- Hangs a small air cylinder under a plate. The cylinder pulls a gas nozzle's holder towards itself.
- Datum: rod axis at the cylinder's front face; x outwards along the rod.
- Cylinder: 29 mm square, four M4 threads 18 apart in a square, 8 mm rod, stroke 25.
- The plate's underside is 24 above the axis. It has 4.5 mm holes at x = 4, 17 to either side.
- The holder's flat arm starts at x = 29.5 and seals after 20 mm of travel. If no tube is there, something must stop it after at least 1 mm more, before the cylinder reaches its own end.
- Force: 60 N along the rod.
- Room to the sides: 24.5 towards a rail's carriage, 23 to the plate's edge.
- 400 a year; warm air from a nearby oven.

One block can be both bracket and stop. It is 8 thick, so the arm meets its outer face after 29.5 - 8 = 21.5 mm: 1.5 past sealing and 3.5 before the cylinder's end.

That face must be free of screw heads. The four cylinder screws sit in counterbores 4.2 deep, which hide their 4 mm heads. A 10 mm hole clears the rod.

The pull acts 24 below the plate: 60 x 24 = 1.4 N m. Over the 4 mm from screws to edge that makes 360 N, shared by two M4 screws in threads 8 deep in the top. They sit outside the cylinder's screws, which sets the width of 44 and keeps 2.5 mm from the carriage.

6061 milled from a sawn block gives square faces for cylinder, plate and stop. The lower corners are rounded to 6 mm, and it is anodised.

The part in build123d (millimetres):

```python
"""Cylinder foot. The brief's datum, the rod axis at the cylinder's front face, lies here at x = 54.5, y = 38, z = 40."""

from build123d import *

UP = (0, 0, 1)
DOWN = (0, 0, -1)
LEFT = (-1, 0, 0)
RIGHT = (1, 0, 0)
AFT = (0, 1, 0)
SIDES = (-1, 1)
CUT = Mode.SUBTRACT
PITCH = {3: 0.5, 4: 0.7, 5: 0.8, 6: 1, 8: 1, 10: 1, 12: 1, 28: 1.5, 40: 1}  # fine threads from M8 up
CLEAR = {3: 3.4, 4: 4.5, 5: 5.5}
BRIDGE_Z, BRIDGE_T = 64, 6
PULL_Y, PULL_Z, PULL_X, PULL_FOOT_T = 38, 40, 54.5, 8  # the nozzle cylinder's front face
PULL_SCREWS = [(PULL_X + PULL_FOOT_T / 2, PULL_Y + 17 * s, BRIDGE_Z + BRIDGE_T) for s in SIDES]
SMALL_AIR = dict(bore=16, stroke=25, side=29, length=60, holes=18, rod=8, shoulder=4.5, end=4, reeds=((0, -11), (0, -49)))  # compact air cylinder, bore 16, stroke 25


def seat(at, way=UP, across=None):
    """The place at a point whose z points along way."""
    return Plane(tuple(at), x_dir=across, z_dir=way).location


def moved(points, by):
    return [tuple(Vector(p) + Vector(by)) for p in points]


def grid(at, a, b=None, normal="Z"):
    """The four corners of a hole pattern about a point."""
    steps = [(a / 2 * s, (b or a) / 2 * e) for s in SIDES for e in SIDES]
    return moved([{"X": (0, u, v), "Y": (u, 0, v), "Z": (u, v, 0)}[normal] for u, v in steps], at)


def rounds(points, way, d, length, mode=Mode.ADD):
    with Locations(*[seat(p, way) for p in points]):
        Cylinder(d / 2, length, align=(Align.CENTER, Align.CENTER, Align.MIN), mode=mode)


def bores(points, way, d, depth):
    rounds(points, way, d, depth, CUT)


def holes(points, way, d, reach=9):
    """Through holes that reach to both sides of their points."""
    bores(moved(points, Vector(way) * -reach), way, d, 2 * reach)


def tapped(points, way, d, depth):
    """Blind threads, with three pitches of core hole below."""
    bores(points, way, d, depth)
    bores(points, way, d - PITCH[d], depth + 3 * PITCH[d])


def section_plane(axis, at):
    return {"X": (Plane.YZ.offset(at), RIGHT), "Y": (Plane.XZ.offset(-at), AFT), "Z": (Plane.XY.offset(at), UP)}[axis]


def prism(axis, span, outline, radii=(), mode=Mode.ADD):
    """An outline extruded along an axis; radii: (corner, radius) pairs."""
    plane, way = section_plane(axis, min(span))
    with BuildSketch(plane) as section:
        Polygon(*outline, align=None)
        for corner, r in radii:
            fillet(section.vertices().sort_by_distance(Vector(corner))[0], r)
    extrude(section.sketch, amount=abs(span[1] - span[0]), dir=way, mode=mode)


with BuildPart() as foot:
    at = (PULL_X + PULL_FOOT_T, PULL_Y, PULL_Z)
    outline = [(PULL_Y - 22, BRIDGE_Z), (PULL_Y - 22, PULL_Z - 15), (PULL_Y + 22, PULL_Z - 15), (PULL_Y + 22, BRIDGE_Z)]
    prism("X", (PULL_X, at[0]), outline, [(p, 6) for p in outline[1:3]])
    holes([at], RIGHT, 10)
    holes(grid(at, SMALL_AIR["holes"], normal="X"), RIGHT, CLEAR[4])
    bores(grid(at, SMALL_AIR["holes"], normal="X"), LEFT, 8, 4.2)
    tapped(moved(PULL_SCREWS, (0, 0, -BRIDGE_T)), DOWN, 4, 8)

result = foot.part
```
